- Purpose: a threaded socket that joins a pump line to a thin acrylic plate. Two per flow cell, 400 a year.
- Line side: 1/4-28 UNF flat-bottom fitting, thread 6.35 x 0.907 mm. The ferrule's foot is 4.6 mm across and seals on a flat floor, which must lie 6.4 to 8.5 mm down. When tight, the nut's threaded tip stands 1.3 mm above that floor and its head 10.2 mm above it.
- Plate side, from the plate's top face on the port's axis: a spot face 6.2 mm across and 0.4 mm deep, with a 0.8 mm hole in its middle.
- An O-ring, 2.5 x 1 mm, seals against the floor of the spot face, squeezed about 20%. It has to stay in the port during assembly.
- The port is held by epoxy, which wants a 0.1 mm gap, may spread to 12 mm across and must not reach the liquid.
- Loads: up to 150 N mm from tightening the fitting; 1 bar.
- Contents: buffer and mild detergent, 10 to 45 °C.

The sealing floor must stay flat under a fitting that is tightened again and again, so the port is turned from PEEK, which is tough and suits the liquid.

The socket is 8 mm deep. Its thread runs 5.2 mm down into an undercut, 6.5 mm across and 2.5 mm long, that takes the tap's lead. Without it the incomplete threads would stop the nut short of its ferrule. The nut's head ends 2.2 mm clear of the port.

Below, a 6 mm spigot bottoms in the spot face. It is 0.5 mm long in a 0.4 mm recess, which sets the 0.1 mm glue gap and dams the epoxy. Its gland is 0.8 mm deep, squeezing the 1 mm cord by 20%, and 4.4 mm across, so it grips the 4.5 mm ring.

The 10 mm flange gives 48 mm² of glue. At 150 N mm the shear is 150 / (48 x 4.05) = 0.8 MPa. PEEK bonds poorly, so its foot is abraded and the epoxy closes over the 1.2 mm flange.

The model, in FreeCAD:

```python
"""Port. z = 0 is the flange's underside, 0.1 mm above the plate's top face; the line side is up."""

import FreeCAD as App
import Part
from FreeCAD import Vector

BORE_D = 0.8
PORT_D, PORT_H, PORT_EDGE, PORT_MOUTH_D, FLANGE_D, FLANGE_H = 8.6, 12, 0.2, 6.8, 10, 1.2
THREAD_D = 6.35
TAP_DRILL = 5.5
SOCKET_DEPTH, THREAD_DEPTH = 8, 5.2
UNDERCUT_D, UNDERCUT_W = 6.5, 2.5  # takes the tap's lead, so that the nut runs down to its ferrule
GLAND_D = 4.4
GLAND_DEPTH = 0.8
SPIGOT_D = 6
SPOT_DEPTH = 0.4
GLUE_LINE = 0.1
SPIGOT_H = SPOT_DEPTH + GLUE_LINE


def cylinder(diameter, height, z):
    return Part.makeCylinder(diameter / 2, height, Vector(0, 0, z))


port = cylinder(PORT_D, PORT_H, 0)
port = port.makeChamfer(PORT_EDGE, [e for e in port.Edges if e.CenterOfMass.z > PORT_H - 0.01])
port = port.multiFuse([
    cylinder(FLANGE_D, FLANGE_H, 0),
    cylinder(SPIGOT_D, SPIGOT_H, -SPIGOT_H),
]).removeSplitter()

mouth_r = PORT_MOUTH_D / 2
for tool in (
    cylinder(THREAD_D, THREAD_DEPTH, PORT_H - THREAD_DEPTH),
    Part.makeCone(0, mouth_r, mouth_r, Vector(0, 0, PORT_H - mouth_r)),
    cylinder(TAP_DRILL, SOCKET_DEPTH, PORT_H - SOCKET_DEPTH),
    cylinder(BORE_D, PORT_H + SPIGOT_H, -SPIGOT_H),
    cylinder(UNDERCUT_D, UNDERCUT_W, PORT_H - THREAD_DEPTH - UNDERCUT_W),
    cylinder(GLAND_D, GLAND_DEPTH, -SPIGOT_H),
):
    port = port.cut(tool)

result = port.removeSplitter()
Part.show(result)
```
